Between the corner posts of a greenhouse cart, a rail along each side ties the frame together, carries the edge of the deck and holds the top of a side panel. The posts are 40 mm square, their facing sides are 870 mm apart, and each has an 8 mm slot that takes the head of an M8 button screw on the rail's axis, and a 7 mm hole through which a key reaches that screw; from mid-length, the deck lies on the rail's top, 20 mm above that axis, with M5 screws at 0 and ±350, and clip-in panel blocks made for an 8 mm slot sit underneath at ±145. Someone may lean on the middle with 300 N, the air is damp, the user wants to add brackets anywhere, and four rails are needed a year.

Brackets anywhere, clip-in blocks below and screws above all point to a slotted profile. I saw it from 40 by 40 mm stock in 6063-T6, with an 8 mm slot in each face. It lies flush with the posts, its top is where the deck needs it, and no cross holes are drilled: the deck's M5 nuts slide to their places.

The length is 870 mm, square at both ends. The core hole is tapped M8, 22 mm deep. A 20 mm screw whose head bears behind the post's 3 mm slot lip then has 17 mm of thread, and tightening it clamps the rail's end to the post.

Leaning gives 300 × 0.87 / 4 = 65 N m. The profile's four hollow corners alone have a modulus of about 2,800 mm³, so the stress stays under 25 MPa. A lighter section would carry it, but would no longer match the posts' faces.

CAD program (build123d, mm):

```python
"""Side rail, drawn upright: its length runs along Z, and the origin is on its axis at mid-length."""

from functools import cache
from build123d import *

BODY_L = 950
PROFILE, PROFILE_R, PROFILE_WALL = 40, 3, 2
SLOT_W, SLOT_LIP, SLOT_ROOM, SLOT_DEPTH, SLOT_WEB, CORE_D = 8.2, 3, 20.4, 13.5, 1.6, 6.8
KEY_HOLE = 7
SIDE_L = BODY_L - 2 * PROFILE
CLEAR = {3: 3.4, 4: 4.5, 5: 5.5, 6: 6.6, 8: 9}
X = Vector(1, 0, 0)
Z = Vector(0, 0, 1)
ON_END = (Align.CENTER, Align.CENTER, Align.MIN)
CUT = Mode.SUBTRACT


def square(x, y=None):
    """Four points, x by y apart, about the origin."""
    return [(s * x / 2, e * (y or x) / 2) for s in (-1, 1) for e in (-1, 1)]


def holes(d, depth, points, way=-Z, sunk=False):
    """Holes that enter at the points; d is the size of the screw if they are countersunk (ISO 10642)."""
    with Locations(*[Plane(p, z_dir=way) for p in points]):
        Cylinder((CLEAR[d] if sunk else d) / 2, depth, align=ON_END, mode=CUT)
        if sunk:
            Cone(1.12 * d, d / 2, 0.62 * d, align=ON_END, mode=CUT)


@cache
def profile_section():
    half = PROFILE / 2
    lip, floor, room = half - SLOT_LIP, half - SLOT_DEPTH, SLOT_ROOM / 2
    side = [(half, SLOT_W / 2), (lip, SLOT_W / 2), (lip, room), (room + SLOT_WEB, room), (floor, floor - SLOT_WEB)]
    void = half - room - 2 * PROFILE_WALL
    with BuildSketch() as section:
        RectangleRounded(PROFILE, PROFILE, PROFILE_R)
        Circle(CORE_D / 2, mode=CUT)
        with PolarLocations(0, 4):
            Polygon(*side, *[(x, -y) for x, y in side[::-1]], align=None, mode=CUT)
        with Locations(*square(PROFILE - 2 * PROFILE_WALL - void)):
            RectangleRounded(void, void, 1, mode=CUT)
    return section.sketch


def slotted_rail(length, key_holes=()):
    with BuildPart() as rail:
        extrude(profile_section(), length / 2, both=True)
        for end in (Z, -Z):
            holes(8, 22, [end * (length / 2)], -end)
        if key_holes:
            holes(KEY_HOLE, PROFILE, [(PROFILE / 2, 0, z) for z in key_holes], -X)
    return rail.part


@cache
def make_side_rail():
    return slotted_rail(SIDE_L)


result = make_side_rail()
```
